This part closes the rear of a 9.5 mm thick action-camera shell and holds the image sensor still. Positions are from the lens axis, to the right and up; depths are from the shell's back plane. The shell's outline is 52.5 x 37.5 mm, and this half has 1.2 mm of its thickness.

The sensor module is 13.6 x 16.4 mm, centred 1 mm below the axis, and reaches 8.1 mm behind the plane. A 1.5 mm foam pad behind it should be squeezed by a third. The main board's rear face is 5.6 mm ahead of the plane. M2 screws come from the front at (-6.1, -22.6), (36.8, -21.8), (36.8, 1.5) and (0, 12.6).

A power socket 6.2 x 3.4 mm faces back at (28.5, -17). The shell slides right edge first into a cradle with foam pads, where a rib 0.7 mm proud and 4 mm high, tapering from 2 mm wide at the back plane to 0.6 mm, must catch at (15.5, -8). Plan for 300 a year.

A 1.2 mm lid with a deep pocket and bosses on both sides is sintered in PA12, since 300 a year doesn't pay for a mould.

The pocket over the sensor is 14.2 x 17 mm inside and 9.1 mm deep from the back plane. That leaves 1 mm behind the module, so the foam goes from 1.5 to 1 mm and holds the sensor forward. A rib outside the pocket covers the sensor's ribbon.

Three bosses, 4.2 mm wide, reach forward to the board's rear face and clamp it as the shell closes. Their 1.7 mm pilot holes take thread-forming screws, so no nuts are needed. The top screw gets a 5 mm boss that runs 3 mm out behind the lid.

A slot 2 x 5 mm takes the cradle's rib. The right edge has a 0.8 mm chamfer that leads the shell in under the foam pads.

The part in CadQuery (millimetres):

```python
"""Action case back.

x runs rearward from the back plane, y to the right as seen from behind, z up from the lower edge.
The lens axis is at y = -11.5, z = 26.
"""

import cadquery as cq

M2_PILOT = 1.7
CASE_H = 37.5
CASE_LEFT = -21.5
CASE_RIGHT = 29.5
CASE_CHEEK = -23
CASE_WALL = 1.2
CASE_CORNER, CASE_BEVEL, CHEEK_FROM, CHEEK_TO = 2, 0.8, 18.5, 33.5
LENS_Y = -11.5
LENS_Z = 26
BLOCK_W, BLOCK_FROM, BLOCK_TO, BLOCK_L, SENSOR_ROOM = 16.6, 14.5, 35.5, 10.3, 17
CASE_BOSS_D, BACK_BOSS_D, TOP_SCREW_Z, TOP_BOSS_L = 5, 4.2, 38.6, 3
CORNER_SCREW = (-17.6, 3.4)
SUNK_SCREWS = ((25.3, 4.2), (25.3, 27.5))
CASE_SCREWS = (CORNER_SCREW, *SUNK_SCREWS)
MAIN_X, MAIN_T = -6.4, 0.8  # the camera's main board
FEED_Y, FEED_Z, FEED_W, FEED_H = 17, 9, 6.2, 3.4  # its three-pin power socket
BACK_WALL_H = 20
DETENT_Y, DETENT_L, DETENT_CATCH, DETENT_LAND = 4, 4, 0.7, 0.6


def case_outline(plane):
    """The case seen along its lens."""
    c = CASE_CORNER
    return plane.polyline([
        (CASE_LEFT + c, 0), (CASE_RIGHT - c, 0), (CASE_RIGHT, c), (CASE_RIGHT, CASE_H - c), (CASE_RIGHT - c, CASE_H),
        (CASE_CHEEK + 2 * c, CASE_H), (CASE_CHEEK, CHEEK_TO), (CASE_CHEEK, CHEEK_FROM + 1), (CASE_LEFT, CHEEK_FROM - 1), (CASE_LEFT, c),
    ]).close()


face = cq.Workplane("YZ", origin=(-CASE_WALL, 0, 0))

shell = case_outline(face).extrude(CASE_WALL)
shell = shell.faces(">X").edges(">Y").chamfer(CASE_BEVEL)  # lead-in for the cradle's pads

# block over the image sensor
block = (
    cq.Workplane("YZ")
    .moveTo(LENS_Y, (BLOCK_FROM + BLOCK_TO) / 2)
    .rect(BLOCK_W, BLOCK_TO - BLOCK_FROM)
    .extrude(BLOCK_L)
    .edges("|X and <Y and >Z").fillet(4)
    .edges("|X and (>Y or <Z)").fillet(1)
    .faces(">X").edges().fillet(0.8)
)

# rib over the sensor's ribbon
rib = (
    cq.Workplane("YZ")
    .moveTo(LENS_Y + 1.5, (CASE_H + LENS_Z) / 2)
    .rect(6, CASE_H - LENS_Z - 0.4)
    .extrude(BLOCK_L + 0.9)
    .edges("|X").fillet(0.6)
)

top_boss = face.moveTo(LENS_Y, TOP_SCREW_Z).circle(CASE_BOSS_D / 2).extrude(CASE_WALL + TOP_BOSS_L)
back_bosses = face.pushPoints(CASE_SCREWS).circle(BACK_BOSS_D / 2).extrude(MAIN_X + MAIN_T + CASE_WALL)

sensor_room = (
    face.moveTo(LENS_Y, LENS_Z - 1)
    .rect(BLOCK_W - 2 * CASE_WALL, SENSOR_ROOM)
    .extrude(BLOCK_L)
    .edges("|X").fillet(2.5)
)

openings = (
    cq.Workplane("YZ")
    .pushPoints([(LENS_Y, TOP_SCREW_Z), *CASE_SCREWS])
    .circle(M2_PILOT / 2)
    .pushPoints([(FEED_Y, FEED_Z)])
    .rect(FEED_W + 0.5, FEED_H + 0.5)
    .pushPoints([(DETENT_Y, BACK_WALL_H - DETENT_L / 2)])  # slot for the mount's rib
    .rect(DETENT_LAND + 2 * DETENT_CATCH, DETENT_L + 1)
    .extrude(-MAIN_X, both=True)
)

result = (
    shell.union(block)
    .union(rib)
    .union(top_boss)
    .union(back_bosses)
    .cut(sensor_room)
    .cut(openings)
)
```
